- Stops a relay cabinet's door at 120°, so that its wiring and hinges aren't strained.
- Datum: the hinge axis, door shut; x along the door, y into the cabinet. The pin on the door is at (220, 7), the pin on the cabinet at (292, 32).
- Both pins are 8 across, and hang from brackets with 4 between bracket and head.
- Height: the cabinet's front lip ends 1 above the brackets' undersides, and a lamp 3 above them. The part has to pass beneath both.
- Depth: a wiring duct stands 346 behind the hinge axis.
- The door must still shut fully.
- Load: someone pushes the open door with 250 N at its handle, 830 from the hinge. The pins' line then passes 117 from the hinge: 250 x 830 / 117 = 1.8 kN of pull.
- Indoors; 300 a year.

The pins are 76 apart with the door shut and 456 with it open at 120°. A flat link with a hole for the door's pin and a long slot for the cabinet's pin follows that change, and the slot's far end is the stop.

- **Slot:** 8.2 wide. Its near end leaves 3 to spare, so it never keeps the door from shutting.
- **Thickness:** 3, which turns freely in the 4 mm between bracket and head and stays under the lip and the lamp.
- **Width:** 20. Beside the slot 2 x 5.9 x 3 = 35 mm² remain, and 1,800 / 35 = 51 N/mm².
- **End:** 11 of metal stands beyond the slot, where the pin pulls.
- **Shut:** the link slants into the cabinet and ends well short of the wiring duct.

A laser cuts hole, slot and round ends from S235 sheet in one operation. Zinc plating suits a sliding part better than paint, which the pin would scrape off.

CAD program (CadQuery, mm):

```python
"""Door stay.

The link's origin is the middle of the hole for the door's pin, on the underside; x runs along the link.
RELAY_HINGE and STAY_PINS are measured from the cabinet's centre line and front face.
"""

import math
import cadquery as cq

DOOR_DEEP = 25
SHEET_T = 2
FRAME_T = 3
RELAY_HINGE = (-442, -18)
RELAY_SWING = 120
STAY_W = 20
STAY_SLOT = 8.2
STAY_BRACKET = (80, 22, 12, 8)
STAY_PINS = ((-222, SHEET_T - DOOR_DEEP + STAY_BRACKET[2]), (-150, SHEET_T + STAY_BRACKET[2]))  # on the door, and on the cabinet
STAY_ARMS = [(x - RELAY_HINGE[0], y - RELAY_HINGE[1]) for x, y in STAY_PINS]


def pin_distance(swing):
    """Distance between the pins with the door swung open by this angle."""
    (door_x, door_y), cabinet = STAY_ARMS
    a = math.radians(-swing)
    door = (
        door_x * math.cos(a) - door_y * math.sin(a),
        door_x * math.sin(a) + door_y * math.cos(a),
    )
    return math.dist(door, cabinet)


STAY_SHUT, STAY_OPEN = (pin_distance(swing) for swing in (0, RELAY_SWING))

far = STAY_OPEN - (STAY_SLOT - 8) / 2
near = STAY_SHUT - 3

# A flat arm with round ends, lying on z = 0.
result = (
    cq.Workplane("XY")
    .center((far + 5) / 2, 0)
    .slot2D(far + 5 + STAY_W, STAY_W)
    .extrude(FRAME_T)
    .faces(">Z")
    .workplane(origin=(0, 0, 0))
    .hole(STAY_SLOT)
    .center((near + far) / 2, 0)
    .slot2D(far - near + STAY_SLOT, STAY_SLOT)
    .cutThruAll()
)
```
